If an electric cylinder overruns its retracted end, the ball nut's flange must land on something soft instead of on the steel gland behind it. The gland's face is 32 mm in diameter, with a centring collar 18 mm in diameter and 1 mm high, and two 3 mm holes on a 24 mm circle for the pin spanner that tightens the gland; the flange, in its normal end position, stands 13 mm from that face and needs 8 mm of free overtravel. The flange is 39 mm in diameter, trimmed to 30 mm across two flats, with a 16 mm centre opening and four 7.5 mm counterbores on a 32 mm circle, open to the rim. It can press with 1,500 N. Lithium grease is present, and 500 pieces are needed a year.

The stop needs area more than shape, so a flat washer does the job. It is die cut from NBR strip of 90 Shore A, a rubber that stands grease.

The thickness is what the free travel leaves: 13 − 8 = 5 mm. The outside is 30 mm, equal to the flange's width across its flats, so the flange covers the ring on every side and the gland's 32 mm face backs it out to its rim. The 18.2 mm bore drops over the collar with 0.2 mm of play and is centred by it.

The ring has 447 mm² of face. The flange's counterbores take away about 55 mm², so 1,500 N presses on some 390 mm² at 3.8 MPa. The rubber stands 4 mm higher than the collar, which is the squeeze available before metal could touch. It is bonded to the gland once the gland is tightened, because it covers the two spanner holes.

The part in build123d (millimetres):

```python
"""Rear bumper."""

import math
from build123d import *

EDGE = 0.3
GLAND_COLLAR_D = 18
BUMPER_PLAY = 0.2
REAR_BUMPER = (30, GLAND_COLLAR_D + BUMPER_PLAY, 5)


def tube_outline(d, bore, length, c=EDGE):
    return [(d, 0, c), (d, length, c), (bore, length, c), (bore, 0, c)]


def broken(outline):
    """The outline's points, with each chamfered corner as two."""
    points = []
    for k, (d, z, *c) in enumerate(outline):
        if not c or not c[0]:
            points.append((d, z))
            continue
        for other in (outline[k - 1], outline[(k + 1) % len(outline)]):
            share = c[0] / math.hypot((other[0] - d) / 2, other[1] - z)
            points.append((d + share * (other[0] - d), z + share * (other[1] - z)))
    return points


def half_section(outline):
    with BuildSketch(Plane.XZ) as section:
        Polygon(*[(d / 2, z) for d, z in broken(outline)], align=None)
    return section.sketch


def make_ring(d, inside, length, c=EDGE):
    with BuildPart() as ring:
        revolve(half_section(tube_outline(d, inside, length, c)), axis=Axis.Z)
    return ring.part


result = make_ring(*REAR_BUMPER, 0)
```
